- Floor of a lift-out filter cartridge in a pool cleaner: lets dirty water in, keeps dirt from falling out, and opens by hand for rinsing.
- Datum: the tub floor, at the cartridge's centre.
- Inlet spout on the tub: 28 × 207 mm, 15 mm high.
- On one long side, a tub wall stands 29.5 mm from the centre, with a rounded corner at the floor.
- Filter frame above: 54 × 250 mm outside, its foot at +2 mm. At each end a catch pad 18 mm wide stands 1.2 mm proud and ends at +20 mm. Filter panels 3 mm thick stand inside its long walls, which are 2 mm thick; both lean inward by 3.7° as they rise.
- Rubber flap, 200 × 30 × 1 mm, with four 3 mm plugs at ±28 and ±84 mm along one edge.
- Flow: 8.8 m³/h. Load: about 12 N of wet dirt.
- 80,000 a year.

It is snapped open by hand for every rinse, so it is moulded in polypropylene, which bends without cracking.

Dirt settles as soon as the pump stops. The water therefore enters through a chimney 33 × 212 mm, whose top is 27.5 mm above the tub floor; the flap closes it there. Its 19 × 190 mm opening passes 8.8 m³/h at 0.7 m/s. The chimney slips over the spout with 0.5 mm to spare on each side.

The floor is 58 mm wide and 2 mm thick, with a 0.6 mm chamfer underneath to clear the tub's rounded corner. Along each side, frame wall and panel stand together in a groove, so the panel's foot can't be pushed inward.

At each end, a hook 16 mm wide at its root catches its pad by about 0.6 mm. Its tab leans outward, so a finger can pull it free.

The model, in FreeCAD:

```python
"""Cartridge bottom. Snaps under the frame and lets the dirt in through a chimney. Sill and panel stand in a groove along each side, and each hook has a finger tab. The tub floor lies at Z = 14.5."""

import math
import FreeCAD as App
import Part
from FreeCAD import Vector

WALL = 2.5
DRAFT = 0.7
SHUT_OFF = 3  # lean of an edge along which the halves of a mould shut on each other
TUB_Z0 = 12
FLOOR_Z = TUB_Z0 + WALL
FLAP_L = 200
FLAP_PLUGS = (-84, -28, 28, 84)
FLAP_PLUG_D = 3
CARTRIDGE_Y = 125
CARTRIDGE_HALF = 27
CARTRIDGE_WALL = 2
CARTRIDGE_Z0 = FLOOR_Z + CARTRIDGE_WALL
CARTRIDGE_LEAN = 3.7
PANEL_T = 3
RIM_LIP, FINGER_TAB, BOTTOM_HOOK_W = 2, 16, 16
BOTTOM_LEAD = 0.6  # leads a cartridge over its spout, and clears the tub's round corners
CHIMNEY, CHIMNEY_Z, INLET_PLUG_X = (33, FLAP_L + 12), 42, -10.5


def slope(degrees=DRAFT):
    return math.tan(math.radians(degrees))


def outline(at, width, length, corner=0.0):
    """A level rectangle centred on at, with round corners if corner is given."""
    x, y = width / 2 - corner, length / 2 - corner
    centres = [at + Vector(*p) for p in ((x, y, 0), (-x, y, 0), (-x, -y, 0), (x, -y, 0))]
    if not corner:
        return Part.makePolygon(centres + centres[:1])
    arcs = [Part.makeCircle(corner, c, Vector(0, 0, 1), 90 * i, 90 * i + 90) for i, c in enumerate(centres)]
    ways = (Vector(0, corner, 0), Vector(-corner, 0, 0), Vector(0, -corner, 0), Vector(corner, 0, 0))
    edges = []
    for i in range(4):
        edges += [arcs[i], Part.makeLine(centres[i] + ways[i], centres[(i + 1) % 4] + ways[i])]
    return Part.Wire(edges)


def block(at, width, length, height, corner=0.0, draft=DRAFT):
    """A drafted block, width along X, that grows up from at; a negative height grows down."""
    at, rise = Vector(*at), Vector(0, 0, height)
    root = outline(at, width, length, corner)
    if not draft:
        return Part.Face(root).extrude(rise)
    inset = abs(height) * slope(draft)
    tip = outline(at + rise, width - 2 * inset, length - 2 * inset, corner - inset if corner else 0)
    return Part.makeLoft([root, tip], True, True)


def prism(points, way):
    """A polygon's solid, swept along way."""
    return Part.Face(Part.makePolygon(points + points[:1])).extrude(way)


HOOK_Z = CARTRIDGE_Z0 + 18

inside, arm = CARTRIDGE_HALF - CARTRIDGE_WALL - PANEL_T - 0.2, CARTRIDGE_Y + 1.5

bottom = block((0, 0, FLOOR_Z), 2 * (CARTRIDGE_HALF + RIM_LIP), 2 * arm + 5, CARTRIDGE_WALL, 2, 0)
for way in (-1, 1):
    sill = [Vector(way * (CARTRIDGE_HALF + x), -(CARTRIDGE_Y - 2), CARTRIDGE_Z0 + z)
            for x, z in ((0.2, 0), (RIM_LIP, 0), (RIM_LIP - 0.1, 6), (0.8, 6), (0.26, 4.5))]
    bottom = bottom.fuse(prism(sill, Vector(0, 2 * (CARTRIDGE_Y - 2), 0)))
bottom = bottom.fuse(block((0, 0, CARTRIDGE_Z0), 2 * inside, 2 * (CARTRIDGE_Y - CARTRIDGE_WALL - 0.2), 6, 2, CARTRIDGE_LEAN))
bottom = bottom.cut(block((0, 0, CARTRIDGE_Z0 + 6), 2 * inside - 3.8, 2 * (CARTRIDGE_Y - CARTRIDGE_WALL) - 4.2, -6, 1))
bottom = bottom.fuse(block((0, 0, CARTRIDGE_Z0), *CHIMNEY, CHIMNEY_Z - CARTRIDGE_Z0, 6))
bottom = bottom.cut(block((0, 0, FLOOR_Z), CHIMNEY[0] - 4, CHIMNEY[1] - 4, CHIMNEY_Z - WALL - FLOOR_Z, 4))
bottom = bottom.removeSplitter()
bottom = bottom.makeChamfer(BOTTOM_LEAD, [e for e in bottom.Edges if e.CenterOfMass.z < FLOOR_Z + 0.01])
bottom = bottom.cut(block((INLET_PLUG_X + 14, 0, CHIMNEY_Z), 19, FLAP_L - 10, -WALL, 3, 0))
for y in FLAP_PLUGS:
    bottom = bottom.cut(Part.makeCylinder(FLAP_PLUG_D / 2, WALL, Vector(INLET_PLUG_X, y, CHIMNEY_Z - WALL)))
for way in (-1, 1):
    bottom = bottom.cut(Part.makeBox(BOTTOM_HOOK_W, 3.3, CARTRIDGE_Z0 - FLOOR_Z,
                                     Vector(-BOTTOM_HOOK_W / 2, min(way * (arm - 3.3), way * arm), FLOOR_Z)))
    hook = [Vector(-BOTTOM_HOOK_W / 2, way * y, z)
            for y, z in ((arm, CARTRIDGE_Z0), (arm + 2, CARTRIDGE_Z0), (arm + 1.7, HOOK_Z + 5), (arm + 7, HOOK_Z + FINGER_TAB),
                         (arm + 5.2, HOOK_Z + FINGER_TAB), (arm - 0.1, HOOK_Z + 5), (arm - 1.15, HOOK_Z + 0.8),
                         (arm - 1.15, HOOK_Z + 0.1), (arm - 0.2, HOOK_Z + 0.1))]
    hook = prism(hook, Vector(BOTTOM_HOOK_W, 0, 0))
    bottom = bottom.fuse(hook.common(block((0, way * arm, CARTRIDGE_Z0), BOTTOM_HOOK_W, 30, 40, 0, SHUT_OFF)))

result = bottom.removeSplitter()
Part.show(result)
```
